- Job: close a 30 mL media bottle, seal it at 0.14 bar, and seal it again after use. It touches the medium, so no added materials.
- All depths are below the bottle's rim.
- Rim: 15.0 mm inside, 17.6 mm outside.
- Bore: narrows from 15.0 mm at the rim to 14.2 mm at 1.3 mm deep, then straight.
- Thread: 20-415, neck crest 19.7 mm, closure root 20.1, pitch 3.175, from 3.4 to 11.3 deep.
- A tamper ring hangs below on eight bridges, 45 degrees apart on a 21.3 mm circle. They part at 13.1 deep, where each is 0.5 mm square. The ring's top is at 13.9. Everything must pass a 19.7 mm thread.
- Tightened to 1.4 N m, which pulls about 340 N. Opened by gloved fingers.
- Headroom: 10 mm above the rim.
- Gamma, -40 to +70 C.
- 500,000 a year.

With no liner allowed, the cap's own plastic has to seal. Medical PP is flexible enough for that, and injection moulding gives the thread and a thin plug ring in one shot.

The plug ring is 0.55 mm thick and leans outward. Only its rounded crown touches the bore, 2.4 mm down, with nearly 0.2 mm of interference on the diameter. A land bears on the outer 0.5 mm of the rim as the stop: 340 N / 27 mm² = 12.6 MPa.

The wall over the thread is thinnest under a flute, at 0.84 mm, and sees about 6 MPa. It thickens above the thread, where the pull turns into the top.

Twenty flutes 0.2 mm deep give fingers a grip and hold the shell in the mould while the threaded core unscrews. The sides have 1 degree of draft. A small boss takes the gate, and two raised arcs mark the top. Each bridge stub tapers from 0.8 mm to its 0.5 mm waist, so the tear happens there.

The model, in build123d:

```python
"""Cap."""

import math
from build123d import *

NECK_CREST = 19.7
CAP_ROOT = 20.1
PITCH = 3.175
THREAD_D = (NECK_CREST + CAP_ROOT) / 2  # both halves are plain, at one size between the neck's crest and the cap's root
THREAD_TOP, THREAD_RAMP, TURNS = 3.4, 0.6, 2.5
THREAD_END = THREAD_TOP + TURNS * PITCH
BORE_D = 14.2  # sized by the blow pin
BEAD_D = 22  # the bottle's bead, below the thread, which holds the tamper ring back
CAP_D, TOP_T, TOP_R, DRAFT = 22, 1.5, 0.8, 1
BOSS_D, BOSS_H = 4.8, 0.6
ARC_R, ARC_W, ARC_H, ARC_START, ARC_SPAN = 9.2, 0.8, 0.3, 20, 60
FLUTES, FLUTE_W, FLUTE_FLOOR, FLUTE_DEEP, FLUTE_END, FLUTE_RAMP = 20, 1.9, 1.4, 0.2, 9.4, 0.8
SKIRT_D, SKIRT_TOP, SKIRT_RAMP, SKIRT_END, SKIRT_R = 23.2, 10.3, 0.8, 12.8, 0.4
HAUNCH_D, HAUNCH_DEEP, INSIDE_R = 18.4, 1, 0.35  # the wall thickens round the lip, where the thread's pull turns into the top
LAND_D, LAND_H = 16.6, 0.2  # a narrow land bears on the outside of the rim, as the stop and the second seal
SEAL_DEEP, SEAL_T, SEAL_LEAN = 2.5, 0.55, 0.2  # the ring leans out, and touches only at its crown
SEAL_NOSE, SEAL_LEAD, SEAL_TIP = 0.6, 0.25, 0.25
SEAL_PRESS = 0.1  # interference at the crown, a side
RING_END = 21.7
BRIDGES = 8
BRIDGE_STUB = 0.8
TEAR = 13.1
BRIDGE_WAIST = 0.5  # eight equal waists tear at about 60 N, before the seal lets go
CATCH_GRIP = 0.6  # how far the tamper ring reaches under the bead, a side
CLEAR_D = BEAD_D - 2 * CATCH_GRIP  # one bore for the skirt and the tamper ring, clear of the thread


def tan(angle):
    return math.tan(math.radians(angle))


def bridges(depth, width):
    """One half of every bridge, from its waist to its foot at this depth. Their sides run along X, the way the mould's two slides pull."""
    clear = CLEAR_D / 2
    with BuildPart() as halves:
        for k in range(-BRIDGES // 4, BRIDGES // 4 + 1):
            y = Vector(clear + BRIDGE_WAIST / 2, 0).rotate(Axis.Z, k * 360 / BRIDGES).Y
            between = 2 * math.sqrt(clear**2 - y**2) + BRIDGE_WAIST if abs(y) < clear else 0
            for z, size in ((-TEAR, BRIDGE_WAIST), (-depth, width)):
                with BuildSketch(Plane((0, y, z))):
                    RectangleRounded(between + size, size, size / 4)
            loft()
        Cylinder(clear, 2 * RING_END, mode=Mode.SUBTRACT)
    return halves.part


top, skirt, clear, root, haunch, land = CAP_D / 2, SKIRT_D / 2, CLEAR_D / 2, THREAD_D / 2, HAUNCH_D / 2, LAND_D / 2
with BuildPart() as cap:
    # Shell
    with BuildSketch(Plane.XZ) as shell:
        Polygon((0, TOP_T), (0, -SKIRT_END), (skirt, -SKIRT_END), (skirt, -SKIRT_TOP - SKIRT_RAMP),
                (top + (TOP_T + SKIRT_TOP) * tan(DRAFT), -SKIRT_TOP), (top, TOP_T), align=None)
        fillet(shell.vertices().group_by(Axis.Y)[-1].sort_by(Axis.X)[-1], TOP_R)
        fillet(shell.vertices().group_by(Axis.X)[-1], SKIRT_R)
    revolve()

    # Bore with the 20-415 thread, the haunch above it, and the ceiling, which is relieved inside the land
    with BuildSketch(Plane.XZ) as bore:
        Polygon((0, LAND_H), (0, -SKIRT_END), (clear, -SKIRT_END), (clear, -THREAD_END - THREAD_RAMP),
                (root, -THREAD_END), (root, -THREAD_TOP), (haunch, -HAUNCH_DEEP), (haunch, 0),
                (land, 0), (land - 2 * LAND_H, LAND_H), align=None)
        fillet(bore.vertices().group_by(Axis.Y)[-2].sort_by(Axis.X)[-1], INSIDE_R)
    revolve(mode=Mode.SUBTRACT)

    # Seal ring, whose crown springs into the seat before the land meets the rim
    crown = BORE_D / 2 + SEAL_PRESS
    foot, nose = crown - SEAL_LEAN, -SEAL_DEEP - SEAL_NOSE
    with BuildSketch(Plane.XZ) as seal:
        Polygon((0, TOP_T / 2), (0, LAND_H), (foot - SEAL_T, LAND_H), (crown - SEAL_LEAD - SEAL_TIP, nose),
                (crown - SEAL_LEAD, nose), (crown, -SEAL_DEEP), (foot, LAND_H), (land, LAND_H), (land, TOP_T / 2), align=None)
        _, ridge, feet, _ = seal.vertices().group_by(Axis.Y)
        fillet([*ridge, *feet.sort_by(Axis.X)[1:3]], INSIDE_R)
    revolve()
    add(bridges(SKIRT_END, BRIDGE_STUB))

    # Grip flutes
    wall = Plane((top, 0, TOP_T), x_dir=(0, 1, 0), z_dir=(1, 0, tan(DRAFT)))
    with BuildPart(mode=Mode.PRIVATE) as flute:
        with BuildSketch(wall):
            Rectangle(FLUTE_W, 2 * (TOP_T + FLUTE_END))
        with BuildSketch(wall.offset(-FLUTE_DEEP)):
            Rectangle(FLUTE_FLOOR, 2 * (TOP_T + FLUTE_END - FLUTE_RAMP))
        loft()
    with PolarLocations(0, FLUTES):
        add(flute.part, mode=Mode.SUBTRACT)

    # Boss, which takes the gate, and the low raised marks on the top as two plain arcs
    with BuildSketch(Plane.XY.offset(TOP_T)):
        Circle(BOSS_D / 2)
    extrude(amount=BOSS_H, taper=10)
    with BuildSketch(Plane.XY.offset(TOP_T)):
        with PolarLocations(0, 2):
            SlotArc(Edge.make_circle(ARC_R, start_angle=ARC_START, end_angle=ARC_START + ARC_SPAN), ARC_W)
    extrude(amount=ARC_H)

result = cap.part
```
